The pin joins a robot's wrist to the fork at the end of its upper arm, and clamps the wrist's bearings. Distances run from the near prong's outer face, in mm.

- 0 to 28: near prong, bored 50
- 32 to 40: lip seal for a 50 mm shaft, turning on the pin
- 41 to 73: taper roller bearing, bore 40
- 73 to 107: sleeve that sets the preload
- 107 to 139: second bearing, bore 40
- 139 to 152: spacer
- 152 to 180: far prong, bored 40
- from 180: self-locking nut M40 x 1.5, 9 thick

The nut must draw the bearings' inner rings hard against the sleeve. A levelling rod pulls beyond the far prong, so that prong carries 13 kN at rest and 22 kN in hard motion; the near one carries about half. 600 a year.

Everything from the first bearing to the far prong has to be squeezed between the nut and something on the pin. A shoulder does that: the pin is 50 mm thick up to 41 mm and 40 mm from there on.

The thick part also fills the near prong's bore and gives the seal its track, so no sleeve is needed on that side. A track as thick as the seat would be pressed through all 28 mm of that bore, which would score it, and the seal could then leak. So the length from 28 mm to the shoulder is ground to 49.9 mm, which passes the bore freely and still suits a seal for a 50 mm shaft. A slope 1 mm long leads the seat into the bore.

The worst bending is at the second bearing. The far prong's middle lies 43 mm away, and 22,000 x 43 / 6,283 mm³ = 150 MPa, well within tempered 42CrMo4.

The pin is turned from tempered bar and ground, so nothing warps after grinding. The near prong's seat and the 40 mm journal are 0.015 mm over nominal, for a light press. No wheel can grind a sharp inner corner, so the one at the shoulder has a radius of 1 mm, which clears the bearing's 1.5 mm chamfer. A relief 4 mm long before the thread lets the nut seat on the prong. The whole pin is 192 mm long.

The model, in OpenSCAD:

```openscad
// Wrist pin.

$fn = 96;

PIN = 40;
BEARING = 80;
SNUG = 0.015;  // journals m5
SPACER_D = 50;
FORK = 180;
WRIST_BEARING = [PIN, BEARING, 32];
WRIST_SHOULDER = 17;
CONE_FACE = WRIST_SHOULDER + WRIST_BEARING[2];
WRIST_GAP = 62;
WRIST_TRACK = 49.9;  // the lip seal's track passes the near prong's bore without touching it
WRIST_STEP = FORK / 2 - CONE_FACE;
SHOULDER_RADIUS = 1;  // the radius at the shoulder clears the bearing's chamfer

// The relief and the thread M40 x 1.5 for a lock nut that bears at z.
function nut_end(z) = [
    [PIN + SNUG, z - 4], [PIN - 2.4, z - 4], [PIN - 2.4, z],
    [PIN, z], [PIN, z + 11], [PIN - 2.4, z + 12]
];

// The hollow round, radius r, where a journal of diameter d meets a shoulder at z.
function shoulder_round(d, z, r) = [
    for (a = [270 : -7.5 : 180]) [d + 2 * r * (1 + cos(a)), z + r * (1 + sin(a))]
];

// Corners [diameter, z], revolved about Z.
module lathe(outside) {
    rotate_extrude()
        polygon(concat(
            [[0, outside[0][1]]],
            [for (c = outside) [c[0] / 2, c[1]]],
            [[0, outside[len(outside) - 1][1]]]
        ));
}

lathe(concat(
    [
        [SPACER_D - 2, 0],
        [SPACER_D + SNUG, 1],
        [SPACER_D + SNUG, FORK / 2 - WRIST_GAP - 1],
        [WRIST_TRACK, FORK / 2 - WRIST_GAP],
        [WRIST_TRACK, WRIST_STEP - 2],
        [SPACER_D - 2, WRIST_STEP]
    ],
    shoulder_round(PIN + SNUG, WRIST_STEP, SHOULDER_RADIUS),
    nut_end(FORK)
));
```
